A spraying drone of 44 kg stands on two skids, one each side. Design the skid; 400 are needed a year.

Datum: the ground below the drone's centre, x fore and aft, y outward, z up.

- Each skid has two legs. Their axes pass through (±189, 131, 322) and (±265, 194, 179) mm.
- The upper point lies on the underside of the frame. A socket there has an 18.2 mm bore, from 27 to 57 mm down the leg's axis. A horizontal M4 bolt crosses it at 44 mm.
- At the lower point an 18.2 mm clamp joins a crossbar that runs along y. Its M3 bolt is square to leg and bar.
- The skid rests on the ground over at least 450 mm, and must not dig in when the drone drifts at touchdown.
- A hard landing puts 430 N on the middle of the foot.
- It meets stubble, mud and spray residue.

Both legs and the foot can lie in one plane, so the skid is one flat loop of tube. The leg axes lean that plane in 24°, which puts the foot 270 mm from the centreline.

The sockets fix the outside at 18 mm. With 430 N on the middle of the foot and the legs 530 mm apart, bending is at most 57 N m. A 1.5 mm wall gives 296 mm³ and about 190 MPa. 6061-T6 yields near 240 MPa. The tube is bent soft, in the T4 temper, and then aged to T6, because hardened tube could crack in the bends. Annealed tube won't do, as ageing alone doesn't harden it.

The straight part of the foot is 510 mm long. Its ends rise at 58° to a knee before the legs turn inward, so the skid slides over stubble. All four bends are 58° at 45 mm radius, so one tool setting makes them.

The 4.5 and 3.4 mm cross holes are drilled after bending, when their directions can be set from the finished loop.

CAD program (FreeCAD, mm):

```python
"""Skid. Bent soft (T4), then aged.

The loop is drawn flat in XY: the origin is the middle of the foot's axis, x runs fore and aft, y up the loop. SKID_PLANE is its place in the drone.
"""

import math
import FreeCAD as App
import Part
from FreeCAD import Vector

CLEAR = {3: 3.4, 4: 4.5, 5: 5.5, 6: 6.6}
ARM_Z = 348
SKID_D, SKID_WALL, SKID_BEND_R = 18, 1.5, 45
SKID_TRACK, SKID_LEAN = 540, 24
SKID_FOOT, SKID_KNEE, SKID_FLARE, SKID_RAKE = 280, 68, 58, 26  # half the foot, the knee's height in the loop, the angles below and above it
CROSSBAR_D = 16
SOCKET_HEAD = 27
SOCKET_PIN = 44
TANK_KEEL = 143
TANK_FLAT = 55
TANK_SLOPE = 12
PLATE = 3
DECK_GAP = 46
LOWER_Z = ARM_Z - DECK_GAP / 2 - PLATE


def sin(angle):
    return math.sin(math.radians(angle))


def cos(angle):
    return math.cos(math.radians(angle))


def tan(angle):
    return math.tan(math.radians(angle))


SKID_PLANE = App.Placement(Vector(0, -SKID_TRACK / 2, SKID_D / 2), App.Rotation(Vector(1, 0, 0), 90 - SKID_LEAN))
KNEE_X = SKID_FOOT + SKID_KNEE / tan(SKID_FLARE)
KNEE = SKID_PLANE.multVec(Vector(KNEE_X, SKID_KNEE, 0))
LEG_WAY = SKID_PLANE.Rotation.multVec(Vector(-sin(SKID_RAKE), cos(SKID_RAKE), 0))


def leg_point(z):
    """The axis of the left rear leg at that height."""
    return KNEE + LEG_WAY * ((z - KNEE.z) / LEG_WAY.z)


def tank_floor(x):
    return TANK_KEEL + max(abs(x) - TANK_FLAT, 0) * tan(TANK_SLOPE)


CROSSBAR_Z = (tank_floor(leg_point(0).x) - CROSSBAR_D / 2 / cos(TANK_SLOPE)) / (1 - tan(TANK_SLOPE) * LEG_WAY.x / LEG_WAY.z)
LEG_LENGTH = (leg_point(LOWER_Z) - KNEE).Length - SOCKET_HEAD


def skid_holes():
    """Point, direction and size of each cross hole, in the skid's frame."""
    into = SKID_PLANE.inverse()
    spots = [
        (leg_point(LOWER_Z) - LEG_WAY * SOCKET_PIN, LEG_WAY.cross(Vector(0, 0, 1)), CLEAR[4]),
        (leg_point(CROSSBAR_Z), LEG_WAY.cross(Vector(0, 1, 0)), CLEAR[3]),
    ]
    holes = []
    for at, way, d in spots:
        at = into.multVec(at)
        way = into.Rotation.multVec(way).normalize()
        for side in (1, -1):
            holes.append((Vector(side * at.x, at.y, at.z), Vector(side * way.x, way.y, way.z), d))
    return holes


def bent_path(points, radius):
    """A wire along the points, with an arc at each corner."""
    edges = []
    start = points[0]
    for before, corner, after in zip(points, points[1:], points[2:]):
        a = (before - corner).normalize()
        b = (after - corner).normalize()
        half_angle = a.getAngle(b) / 2
        setback = radius / math.tan(half_angle)
        middle = corner + (a + b).normalize() * (radius / math.sin(half_angle) - radius)
        bend_start = corner + a * setback
        bend_end = corner + b * setback
        edges.append(Part.LineSegment(start, bend_start).toShape())
        edges.append(Part.Arc(bend_start, middle, bend_end).toShape())
        start = bend_end
    edges.append(Part.LineSegment(start, points[-1]).toShape())
    return Part.Wire(edges)


top = Vector(KNEE_X - LEG_LENGTH * sin(SKID_RAKE), SKID_KNEE + LEG_LENGTH * cos(SKID_RAKE), 0)
half = [Vector(SKID_FOOT, 0, 0), Vector(KNEE_X, SKID_KNEE, 0), top]
path = bent_path(half[::-1] + [Vector(-p.x, p.y, 0) for p in half], SKID_BEND_R)


def sweep(radius):
    circle = Part.Circle(top, Vector(-sin(SKID_RAKE), cos(SKID_RAKE), 0), radius)
    return path.makePipeShell([Part.Wire(circle.toShape())], True, False)


skid = sweep(SKID_D / 2).cut(sweep(SKID_D / 2 - SKID_WALL))
for at, way, d in skid_holes():
    skid = skid.cut(Part.makeCylinder(d / 2, 2 * SKID_D, at - way * SKID_D, way))

result = skid
Part.show(result)
```
